To change how hard a finishing bowl shakes, a fitter adds or removes these parts on two eccentric carriers that turn at 1,238 rpm. Measured from the shaft's axis, each carrier has two M16 bolts at a radius of 127 mm, 30° to either side of its heavy direction. Bolt heads near the hub sweep out to 72 mm, and nothing may reach beyond 167 mm. The bolts leave 32 mm for a stack, which should offer five steps. One step may change the pull by 2 kN at most, and the part must be handled with one hand. Oil mist and some water get in. A machine leaves with six, so 240 are made a year.

Five steps in 32 mm give the thickness at once: 6.35 mm plate, of which five make 31.8 mm. The outline then sets the pull.

I use a ring sector from 88 to 165 mm radius, 120° wide. It keeps the metal far out, where it counts most, and clears the bolt heads by 16 mm and the outer limit by 2 mm. It weighs 0.99 kg with its centre of mass at 108 mm, or 0.107 kg m. At 130 rad/s that is 1.8 kN, just inside the step allowed.

Two 17.5 mm holes take the M16 bolts, and the part is symmetrical, so it can't be fitted wrong way up. The corners are rounded to 10 mm for the fitter's hands.

Mild steel S235 is laser-cut, tumbled and blackened. Paint would creep under the bolts and let them slacken.

CAD program (build123d, mm):

```python
"""Weight plate."""

import math
from build123d import *

PLATE_1_4 = 6.35
CLEAR = {4: 4.5, 6: 7, 8: 9, 10: 11, 12: 13.5, 16: 17.5}
WEIGHT_R0, WEIGHT_R1, WEIGHT_HALF, WEIGHT_T, WEIGHT_BOLT_R, WEIGHT_BOLT_ANGLE = 88, 165, 60, PLATE_1_4, 127, 30


def polar(az, r, z=0.0):
    return (r * math.sin(math.radians(az)), -r * math.cos(math.radians(az)), z)


WEIGHT_BOLT_AT = [Rot(0, 0, side * WEIGHT_BOLT_ANGLE) * Pos(WEIGHT_BOLT_R, 0, 0) for side in (-1, 1)]


def sector(r0, r1, az0, az1, z=0.0):
    """Part of a ring, between two bearings."""
    inner, outer = ([polar(az, r) for az in (az0, (az0 + az1) / 2, az1)] for r in (r0, r1))
    with BuildSketch(Plane.XY.offset(z)) as part_ring:
        with BuildLine():
            ThreePointArc(*outer)
            Line(outer[2], inner[2])
            ThreePointArc(*inner[::-1])
            Line(inner[0], outer[0])
        make_face()
    return part_ring.sketch


with BuildPart() as plate:
    extrude(sector(WEIGHT_R0, WEIGHT_R1, 90 - WEIGHT_HALF, 90 + WEIGHT_HALF), WEIGHT_T)
    fillet(plate.edges().filter_by(Axis.Z), 10)
    with Locations(*WEIGHT_BOLT_AT):
        Hole(CLEAR[16] / 2)

result = plate.part
```
